Two of these make the upright column of a robot's pedestal, between a floor plate and a top plate whose facing sides are 854 mm apart. The robot's foot is bolted to the top plate by eight M24 bolts on an 800 mm circle, in pairs 15° apart about the diagonals; their nuts, with 44 mm washers, are tightened from outside the column. Gussets meet each side of the column at its base, 150 mm either side of the middle. The column carries 30 kNm of tipping and 12 kNm of twist, reversed at every swing. We build 1,000 pedestals a year, so 2,000 halves.

Tipping and twist in every direction call for a closed square section. Four flat plates would put the seams at the corners, where the foot's load comes down. Two bent channels put just two seams, in the middle of opposite sides and clear of the gussets.

Each half is laser-cut from 10 mm S235 and bent twice: a 470 mm web with 235 mm flanges, 854 mm long. The inside bend radius is 20 mm, twice the thickness, which this steel takes without cracking.

At 470 mm square, the nearest washer edge is 60 mm from the column's face, enough for a socket. The closed section is weakest when the robot tips it toward a corner: with the bends' rounding its modulus is then 1.96 × 10⁶ mm³, so 30 kNm gives 15 MPa. Twist adds 12 × 10⁶ / (2 × 460² × 10) = 3 MPa. The plain wall has ample reserve; the welds at its ends will decide the fatigue life.

The model, in build123d:

```python
"""Column half, lying down: its height runs along y, centred on the origin, and its seam edges lie on z = 0."""

import math
from typing import NamedTuple
from build123d import *

O, X, Y, Z = Vector(0, 0, 0), Vector(1, 0, 0), Vector(0, 1, 0), Vector(0, 0, 1)
CUT = Mode.SUBTRACT
PITCH = {3: 0.5, 4: 0.7, 5: 0.8, 6: 1, 8: 1.25, 10: 1.5, 12: 1.75, 16: 2, 20: 2.5}


class Holes(NamedTuple):
    """Holes that start at spots; way points out of the metal. A counterbore stands sink above them, and the drill's point tip below."""
    name: str
    spots: tuple
    way: Vector
    d: float
    depth: float
    thread: int = 0
    reach: float = 0
    sink_d: float = 0
    sink: float = 0
    reamed: bool = False
    fine: float = 0
    tip: float = 0

    @property
    def pitch(self):
        return self.fine or PITCH[self.thread]

    def moved(self, place):
        return self._replace(spots=tuple(point(place, s) for s in self.spots), way=heading(place, self.way))

    def mating(self, thick):
        """The same holes through the flange that lies on them."""
        return self._replace(way=-self.way, depth=thick + 1, tip=0)


class Seat(NamedTuple):
    """A round machined recess or face that stands height above its floor; cored is open already, and the mouth has a lead-in."""
    name: str
    floor: Vector
    way: Vector
    d: float
    height: float
    cored: float = 0
    mouth: float = 0


class Groove(NamedTuple):
    """A circlip's groove in a bore; it stands height above its floor."""
    name: str
    floor: Vector
    way: Vector
    d: float
    height: float


class Flat(NamedTuple):
    """A rectangular machined face, with corners of the cutter's radius."""
    name: str
    floor: Vector
    way: Vector
    length: float
    width: float
    height: float
    corner: float = 11


def across(way):
    return Y if abs(way.X) > 0.9 else X


def plane(origin, way, along=None):
    return Plane(origin, x_dir=along or across(way), z_dir=way)


def point(place, spot):
    return Vector(*(round(v, 6) for v in (place * Pos(spot)).position))


def heading(place, way):
    return Vector(*(round(v, 9) for v in (place * Pos(way)).position - place.position))


def oblong(u0, u1, v0, v1, corner=0):
    return [(u0, v0, corner), (u1, v0, corner), (u1, v1, corner), (u0, v1, corner)]


PEDESTAL_HEIGHT = 900
LEAD = 0.8  # lead-in chamfers
COLUMN, COLUMN_WALL, COLUMN_BEND = 470, 10, 20  # the welder bevels its top edge and welds it through
TOP_THICK = 25
SHIM = 1  # one under each sole, picked in steps of 0.1 to level them within 0.2; the welded pedestal is too large to be faced
FLOOR_THICK = 20


def corners(points):
    """The corners of a closed outline as (in, middle of the arc, out). A third number rounds a corner, or chamfers it if it is negative."""
    out = []
    for before, here, after in zip([points[-1], *points], points, [*points[1:], points[0]]):
        p, size = Vector(*here[:2]), here[2] if len(here) > 2 else 0
        a, b = (Vector(*before[:2]) - p).normalized(), (Vector(*after[:2]) - p).normalized()
        half = math.radians(a.get_angle(b)) / 2
        back = size / math.tan(half) if size > 0 else -size
        out.append((p + a * back, p + (a + b).normalized() * (size / math.sin(half) - size) if size > 0 else None, p + b * back))
    return out


def outline(points):
    turns = corners(points)
    with BuildSketch(mode=Mode.PRIVATE) as sketch:
        with BuildLine():
            for (start, middle, end), following in zip(turns, [*turns[1:], turns[0]]):
                if middle is not None:
                    ThreePointArc(start, middle, end)
                elif start != end:
                    Line(start, end)
                if end != following[0]:
                    Line(end, following[0])
        make_face()
    return sketch.sketch


def level(axis, at):
    """The sketch plane across an axis: (y, z), (x, z) or (x, y)."""
    return Plane.YZ.offset(at) if axis == X else Plane.XZ.offset(-at) if axis == Y else Plane.XY.offset(at)


def slab(points, axis, start, end, edges=(0, 0), mode=Mode.ADD, at=O):
    """Extrudes an outline along an axis, and rounds the edges of its two ends."""
    with BuildPart(mode=Mode.PRIVATE) as block:
        extrude(Pos(at) * level(axis, start).location * outline(points), end - start, dir=axis)
        for index, radius in zip((0, -1), edges):
            if radius:
                fillet(block.faces().sort_by(Axis(O, axis))[index].edges(), radius)
    add(block.part, mode=mode)


def revolved(profile, centre=O, way=Z):
    with BuildPart(mode=Mode.PRIVATE) as body:
        revolve(Plane.XZ * outline(profile), Axis.Z)
    return plane(centre, way).location * body.part


def tube(bore, outer, start, end, edge=0):
    """The profile of a plain ring or, without a bore, of a pin."""
    return [(bore / 2, start, edge if bore else 0), (outer / 2, start, edge), (outer / 2, end, edge), (bore / 2, end, edge if bore else 0)]


def machine(*cuts):
    """Takes seats, flats and holes out of the piece."""
    pockets, drills = [], []
    for cut in cuts:
        if isinstance(cut, Flat):
            pockets.append(extrude(plane(cut.floor, cut.way) * outline(oblong(-cut.length / 2, cut.length / 2, -cut.width / 2, cut.width / 2, cut.corner)), cut.height, dir=cut.way, mode=Mode.PRIVATE))
        elif isinstance(cut, Groove):
            drills.append(revolved(tube(0, cut.d, 0, cut.height), cut.floor, cut.way))
        elif isinstance(cut, Seat):
            r = cut.d / 2
            mouth = [(r, cut.mouth - LEAD), (r + LEAD + cut.height - cut.mouth, cut.height)] if cut.mouth else [(r, cut.height)]
            pockets.append(revolved([(0, 0), (r, 0), *mouth, (0, cut.height)], cut.floor, cut.way))
    for cut in (c for c in cuts if isinstance(c, Holes)):
        r = (cut.thread or cut.d) / 2
        thread = [(cut.d / 2, -cut.reach), (r, -cut.reach)] if cut.thread else []
        top = [(r, 0), (cut.sink_d / 2, 0), (cut.sink_d / 2, cut.sink), (0, cut.sink)] if cut.sink else [(r, 0), (0, 0)]
        drill = revolved([(0, -cut.depth - cut.tip), (cut.d / 2, -cut.depth), *thread, *top], O, cut.way)
        drills += [Pos(spot) * drill for spot in cut.spots]
    for tools in filter(None, (pockets, drills)):
        add(tools, mode=CUT)


def make_folded(path, thick, radius, width, *cuts):
    """A strip that is folded along path in x and z, with its metal to the left, and is centred in y."""
    spots = [Vector(*p) for p in path]
    ways = [(b - a).normalized() for a, b in zip(spots, spots[1:])]
    near, far = [], []
    for spot, before, after in zip(spots, [ways[0], *ways], [*ways, ways[-1]]):
        turn, out = before.cross(after).Z, spot + Z.cross(before + after) * (thick / (1 + before.dot(after)))
        radii = (0, 0) if abs(turn) < 1e-9 else (radius + thick, radius) if turn > 0 else (radius, radius + thick)
        near.append((spot.X, spot.Y, radii[0]))
        far.append((out.X, out.Y, radii[1]))
    with BuildPart() as strip:
        slab(near + far[::-1], Y, -width / 2, width / 2)
        machine(*cuts)
    return strip.part


TOP_UNDER = -SHIM - TOP_THICK
COLUMN_HEIGHT = PEDESTAL_HEIGHT + TOP_UNDER - FLOOR_THICK
COLUMN_HALF = [(-COLUMN / 2, 0), (-COLUMN / 2, -COLUMN / 2), (COLUMN / 2, -COLUMN / 2), (COLUMN / 2, 0)]

result = make_folded(COLUMN_HALF, COLUMN_WALL, COLUMN_BEND, COLUMN_HEIGHT)
```
